- Guides and supports the rear part of a long pivot pin in the base of a scissor lift.
- Datum: outer face of the rear rail, a box tube 25 mm deep, which the piece passes through. A plate that keeps the pin from turning seats on this face.
- The pin is 19.9 mm and must slide in by hand.
- The arm turning on the pin ends in a bush flange, 231.5 mm in from the datum.
- A cord passes below; its top is 18 mm under the pin's axis.
- Worst load, dog at the pinned end: 1,030 N on the inner end.
- A second support on the opposite rail must line up with this one after welding.
- 1,500 a year.

The arm sits far from this rail, so the pin needs support right up to it. A sleeve 231 mm long starts flush with the rail's outer face and stops 0.5 mm short of the bush flange, which leaves the arm free to turn.

It is a cantilever of 206 mm from the rail's inner face. I saw it from drawn S235 tube, 28 mm outside with a 4.5 mm wall. The 19 mm bore is left small on purpose: after welding, both supports are drilled 20.2 mm in one pass, which takes out the weld distortion and gives the pin 0.3 mm of play. The remaining section has a modulus of about 1,570 mm³, so 1,030 x 206 gives 135 MPa even without help from the pin. The cord clears it by 4 mm. The bore is plugged during powder coating.

The part in FreeCAD (millimetres):

```python
"""Rear sleeve."""

import FreeCAD as App
import Part
from FreeCAD import Vector

ARM_TUBE = (80, 40, 3)
PIVOT_TUBE = (28, 4.5)
BASE_W = 400
FRONT_Y = -77
BOSS_PROUD, END_PLAY = 4, 0.5
FLANGE_T = 1.5
PIN_HOLE = 20.2
FRONT_OUT = FRONT_Y - ARM_TUBE[0] / 2 - BOSS_PROUD
FOOT_BOSS_L = ARM_TUBE[0] + 2 * BOSS_PROUD
REAR_SLEEVE_L = BASE_W / 2 - FRONT_OUT - FOOT_BOSS_L - FLANGE_T - END_PLAY

sleeve = Part.makeCylinder(PIVOT_TUBE[0] / 2, REAR_SLEEVE_L)
bore = Part.makeCylinder(PIN_HOLE / 2, REAR_SLEEVE_L + 2, Vector(0, 0, -1))

result = sleeve.cut(bore)
Part.show(result)
```
